A gearmotor in a sealed box drives a pinion outside the hull of a pool robot. The pinion's hub needs a bearing, and the box must be lined up with the hull wall. Take z = 0 on the outer face of the wall's boss, z outward.

- Hub: 14 mm at z 2.5, narrowing inward by 0.6° a side, ending at z -20. The pinion's teeth run from z 2.5 to z 9.5.
- Wall: a hole of 22.5 mm at z = 0, narrowing inward by 0.6° a side, 7.3 deep, with a keyway 3.2 wide and 3.5 deep along z.
- Box: a bore of 22.1 mm opens at z -14 and is 22.0 at z -20.3, just before the shaft seals.
- Tooth force 68 N, 130 N at peak, at 110 rpm.
- Water with sand, no grease. Fitted from outside.
- 40,000 a year.

One sleeve can do both jobs if it is long enough. Its shank starts at 22.3 mm, passes through the wall and ends 6 mm inside the box's bore, where about 0.12 mm of play is left. That lines up the box with the hull and closes off the seals from most of the sand.

The bore starts at 14.25 mm and tapers with the hub, so the play stays 0.25 mm along 22 mm of length. At peak the mean pressure is 130 / (14 x 22) = 0.42 MPa, at 0.08 m/s. But the teeth push at z 6, 15 mm outside the middle of the bore, and the play lets the hub tip until it bears only on the bore's ends. If the motor's shaft takes none of that tilt, the outer end carries 130 x 26 / 22 = 154 N. In a new bush that falls on a narrow edge, at a higher pressure, and the edge gives and wears until it fits the hub. Once it bears over 5 mm of length, the pressure there is 154 / (14 x 5) = 2.2 MPa. That is still under a tenth of HDPE's yield stress of about 25 MPa, and the water cools it, but the bore will wear there first.

HDPE slides well when wet and doesn't swell. A flange of 27.3 mm stops the bush on the boss and leaves 0.3 mm to the pinion. A 3 mm key keeps it from turning with the hub. The tapers double as mould draft.

The model, in CadQuery:

```python
"""Pinion bush. Reaches on into the bore of the motor box's seals: it lines the box up with the chassis, takes the teeth's load and keeps sand from the lips."""

from math import radians, tan
import cadquery as cq

FINE = 0.6
LEAD_IN = 0.5  # chamfer on shafts, spigots and bores
KEY_W = 3
GEAR_Y = 166.5
FLATS_L = 12
JOURNAL_D = 14
BUSH_BOSS_Y = 164
PINION_BUSH_D = 22.3
MOTOR_Y = 111
MOTOR_SHAFT = 45
MOTOR_TIP = MOTOR_Y + MOTOR_SHAFT


def slope(angle):
    return tan(radians(angle))


d = PINION_BUSH_D
end_y = MOTOR_TIP - FLATS_L

depth, flange = BUSH_BOSS_Y - end_y, GEAR_Y - 0.3 - BUSH_BOSS_Y
draft = slope(FINE)
bore_r = (JOURNAL_D + 0.25) / 2
lead_depth = LEAD_IN / (1 - draft)  # where the 45 degree mouth meets the drafted bore

# Flange, spigot and bore
bush = (
    cq.Workplane("XZ")
    .polyline(
        [
            (bore_r + LEAD_IN, flange),
            (d / 2 + 2.5, flange),
            (d / 2 + 2.5, 0),
            (d / 2, 0),
            (d / 2 - depth * draft, -depth),
            (bore_r - (flange + depth) * draft, -depth),
            (bore_r - lead_depth * draft, flange - lead_depth),
        ]
    )
    .close()
    .revolve(360, (0, 0), (0, 1))
    .faces("<Z")
    .edges(cq.selectors.RadiusNthSelector(-1))
    .chamfer(LEAD_IN)
)

# Key under the flange
key_l = 4
key_h = 3
less = key_h * draft
key = (
    cq.Workplane("XY", origin=(d / 2, 0, 0))
    .rect(key_l, KEY_W)
    .workplane(offset=-key_h)
    .rect(key_l - 2 * less, KEY_W - 2 * less)
    .loft(ruled=True)
)

result = bush.union(key)
```
